Each slot of a motor's stator needs a liner between the steel and the winding. The motor runs from a 200 V amplifier with pulsed output.

- Core: 45.5 mm long, bore 32.4 mm, twelve slots.
- Slot section: between two parallel-sided teeth, 4.2 mm wide and 30° apart. Flanks run from 16.9 to 24.2 mm from the axis, measured along each tooth; the bottom is at 24.5 mm. The mouth is 2 mm wide. Corner radii are 0.25 mm at the mouth, 0.45 mm at the flanks' ends and 1 mm at the bottom.
- End insulators on both faces have pockets of the slot's outline, 2.15 mm deep.
- A 1.2 mm winding needle passes through the mouth. Nothing may reach into the bore.
- It slides in endways before winding.
- 720,000 a year.

The section is constant, so film is drawn from the reel through a hot former that creases it, then cut to length. There is no mould, and a moulded wall this thin and nearly 50 mm long would be hard to fill.

The film is 0.2 mm PET. It follows the slot's whole outline and turns back round both tooth tips, so wire laid against a tip still meets film. Two lips run down the mouth and stop 16.35 mm from the axis, 0.15 mm short of the bore's radius. Between them 1.6 mm stays open, which gives the needle 0.2 mm a side.

The length is 49.5 mm: 2 mm of lap at each end of the core. This covers the steel's sharp end edges, and leaves 0.15 mm of play in each pocket so that the insulators seat on the core.

PET limits how hot the winding may run; this is the price of a film that creases easily.

The part in CadQuery (millimetres):

```python
"""Slot liner."""

from math import cos, radians, sin
import cadquery as cq

SLOTS = 12
SHEET = 0.35
SHEETS = 130
STACK = SHEETS * SHEET
BORE_D = 32.4
TOOTH_W, SLOT_IN, SLOT_OUT, SLOT_TOP, SLOT_MOUTH = 4.2, 16.9, 24.2, 24.5, 2
SLOT_R, TIP_R, KNEE_R = 0.45, 0.25, 1
LINER = 0.2
LINER_LAP = 2
LINER_LIP = 16.35


def turn(point, angle):
    c, s = cos(radians(angle)), sin(radians(angle))
    return (point[0] * c - point[1] * s, point[0] * s + point[1] * c)


def rounded(corners):
    """A wire of (x, y, radius) corners."""
    wire = cq.Wire.makePolygon([cq.Vector(x, y, 0) for x, y, _ in corners], close=True)
    for radius in {c[2] for c in corners} - {0}:
        spots = [cq.Vector(x, y, 0) for x, y, r in corners if r == radius]
        wire = wire.fillet2D(radius, [v for v in wire.Vertices() if any((v.Center() - p).Length < 1e-6 for p in spots)])
    return wire


def slot_corners(inset=0, start=BORE_D / 2 - 0.6):
    """The slot that lies along x: from its mouth round one tooth's tip, along the flank and the yoke, and back by the next tooth."""
    half = 180 / SLOTS
    c, s = cos(radians(half)), sin(radians(half))
    gap, side, low, high, top = SLOT_MOUTH / 2 - inset, TOOTH_W / 2 + inset, SLOT_IN + inset, SLOT_OUT - inset, SLOT_TOP - inset
    lower = [(start, -gap, 0), ((low - gap * s) / c, -gap, TIP_R + inset), (*turn((low, side), -half), SLOT_R - inset),
             (*turn((high, side), -half), SLOT_R - inset), (top, (top * c - high) / s, KNEE_R - inset)]
    return [*lower, *[(x, -y, r) for x, y, r in lower[::-1]]]


LINER_L = STACK + 2 * LINER_LAP


def make_slot_liner():
    profile = rounded(slot_corners(0, LINER_LIP) + slot_corners(LINER, LINER_LIP)[::-1])
    return cq.Workplane("XY").add(profile).toPending().extrude(LINER_L)


result = make_slot_liner()
```
